Spent label liner winds onto an aluminium mandrel, 46 mm in diameter, and an operator has to start it and later slide the full roll off by hand, without tools. Measured from the mandrel's free end, the liner lies between 45 and 145 mm along it. In that end there is a 2.6 mm hole on the axis, 28 mm deep. A 3 mm wide groove runs the full length of the surface, its floor 21.7 mm from the axis. Design the removable piece that holds the liner's end. The winding pulls with up to 13 N. There is free space beyond the mandrel's end. We need 120 a year.

A tightly wound roll won't slide off a plain mandrel, so the piece that holds the liner should also create slack when it is removed. A hairpin of 2.5 mm stainless wire does this.

Its short leg enters the end hole by 25 mm. The long leg lies in the groove over the liner and reaches 140 mm in, across all but the last 5 mm of the widest liner. Parallel legs 22.5 mm apart would put the long one 0.45 mm below the groove's floor, but they spread as they spring open by that much: the wire would bear only on the mandrel's end and stand some 0.5 to 2 mm off the floor along the liner, pinching nothing. So the bend is 24 mm wide between the legs and closes 3° past the half turn. Free, the legs are 22.5 mm apart at the mandrel's end, but 15 mm at the long one's tip. On the mandrel the long one springs out to the groove's floor, and the wire presses on the liner with about 1 N near its middle. With a friction of 0.2 on the liner's two faces, that alone holds only 0.4 N, not the 13 N of the winding. So the operator must wind the first three turns by hand, with the liner slack. Their own friction multiplies the hold some 43 times, to about 17 N.

In the groove the wire stands 1.2 mm proud. Drawn out, it leaves the innermost turn about 0.5 mm longer than the way round the mandrel. The pull of 13 N stretches a turn of paper liner by only some 0.1 mm, so the roll comes loose. The bend stands about 41 mm beyond the mandrel as a finger loop. One round bend makes the whole part.

CAD program (build123d, mm):

```python
"""Liner clasp. A hairpin: the short leg sits in the mandrel's end, the long one lies over the liner in the groove.
Half of the wire stands proud, so that the wound roll is slack once the clasp is drawn out.
The short leg lies on the mandrel's axis, z; z = 0 is where the bend begins, 28 mm beyond the mandrel's free end.
Drawn free: on the mandrel the long leg springs out to the groove's floor."""

from build123d import *

CLASP_D = 2.5
CLASP_BEND, CLASP_CLOSE = 12, 3  # the bend's radius, and its degrees past the half turn: they press the long leg on the liner
CLASP_OUT = 28
CLASP_LEGS = (CLASP_OUT + 25, CLASP_OUT + 140)

with BuildPart() as clasp:
    with BuildLine(Plane.XZ) as path:
        Line((0, -CLASP_LEGS[0]), (0, 0))
        bend = JernArc((0, 0), (0, 1), CLASP_BEND, -180 - CLASP_CLOSE)
        Line(bend @ 1, (bend @ 1) + (bend % 1) * CLASP_LEGS[1])
    with BuildSketch(Plane.XY.offset(-CLASP_LEGS[0])):
        Circle(CLASP_D / 2)
    sweep(path=path.line)

result = clasp.part
```
